What the sheet does: stacked 180 mm long, it carries the magnets of a low-inertia, eight-pole servo rotor and passes their field and torque.

What it meets, from the shaft axis:
- shaft seat of 52.00 mm with one keyway, 8 mm wide and 3.5 mm deep;
- stator bore of 105 mm;
- one row of magnets per pole, each 28 mm wide and 5 mm thick, bonded in, 188 g per pole;
- end plates with eight 8 mm holes at 33.5 mm radius, one on each pole's centre line.

What it bears: 120 N m peak, 1,500 rpm, field reversals in the stator at 100 Hz. The motor voltage should be close to a sine.

Supply: one magnetic grade is stocked per sheet thickness. The need is 720,000 sheets a year.

The quantity calls for a progressive die, and the stocked 0.5 mm M400-50A with an insulating coat serves at 100 Hz.

The largest diameter is 103.6 mm, for a 0.7 mm gap. Each pole is an arc of only 42 mm radius, so the gap opens to 1.6 mm between poles; this brings the field nearer to a sine.

The magnets lie in pockets 5.2 mm high, between small ribs 28.4 mm apart that centre them. The pocket ends stay empty and reach to about 1.5 mm from the rim. That thin bridge saturates and limits the flux that leaks round the magnet. At 1,500 rpm the magnets and cap of one pole pull with about 430 N on 540 mm² of bridge, under 1 MPa.

The bore is 0.04 mm tight on the shaft, and a 7.8 mm tab in the keyway sets the angle. Eight 8 mm holes match the end plates and take 0.56 kg out of the stack.

The part in CadQuery (millimetres):

```python
"""Rotor lamination."""

from math import cos, radians, sin
import cadquery as cq

PRESS = 0.04
LAMINATION = 0.5                  # with an insulating coat on both faces
POLES, ROTOR_D, POLE_ARC, ROTOR_SEAT = 8, 103.6, 42, 52
GLUE = 0.2
MAGNET_W = 28
MAGNET_T = 5
MAGNET_R = 41.8
VOID = ((16.2, 42.8), (17.6, 46.2), (16, MAGNET_R + MAGNET_T + GLUE))       # empty end of a pocket
RELIEF_D, RELIEF_R = 8, 33.5
ROTOR_KEY_W, ROTOR_KEY_DEPTH, TAB_PLAY = 8, 3.5, 0.2


def ring_of(radius, count, start=0):
    angles = [radians(start + k * 360 / count) for k in range(count)]
    return [(radius * cos(a), radius * sin(a)) for a in angles]


def both_sides(points):
    return [(x, -y) for x, y in points] + points[::-1]


def pocket_points():
    """A magnet pocket on the x axis, with its two locating ribs and empty ends."""
    side = MAGNET_W / 2 + GLUE
    return both_sides([(MAGNET_R, side), (VOID[0][1], side), *((x, y) for y, x in VOID)])


def pole_notch():
    """Where two arched poles meet."""
    half, centre = radians(180 / POLES), ROTOR_D / 2 - POLE_ARC
    return centre * cos(half) + (POLE_ARC ** 2 - (centre * sin(half)) ** 2) ** 0.5


def rotor_tab():
    x0, x1 = ROTOR_SEAT / 2 - ROTOR_KEY_DEPTH + 0.3, ROTOR_SEAT / 2 + 1
    return (
        cq.Workplane("XY")
        .box(x1 - x0, ROTOR_KEY_W - TAB_PLAY, LAMINATION, centered=(False, True, False))
        .translate((x0, 0, 0))
    )


notches, crowns = ring_of(pole_notch(), POLES, -180 / POLES), ring_of(ROTOR_D / 2, POLES)
sheet = cq.Workplane("XY").moveTo(*notches[0])
for k in range(POLES):
    sheet = sheet.threePointArc(crowns[k], notches[(k + 1) % POLES])
sheet = sheet.close().extrude(LAMINATION)

bore = cq.Workplane("XY").circle((ROTOR_SEAT - PRESS) / 2).extrude(LAMINATION)
sheet = sheet.cut(bore).union(rotor_tab())

pocket = cq.Workplane("XY").polyline(pocket_points()).close().extrude(LAMINATION)
for k in range(POLES):
    sheet = sheet.cut(pocket.rotate((0, 0, 0), (0, 0, 1), k * 360 / POLES))

reliefs = (
    cq.Workplane("XY")
    .polarArray(RELIEF_R, 0, 360, POLES)
    .circle(RELIEF_D / 2)
    .extrude(LAMINATION)
)
result = sheet.cut(reliefs)
```
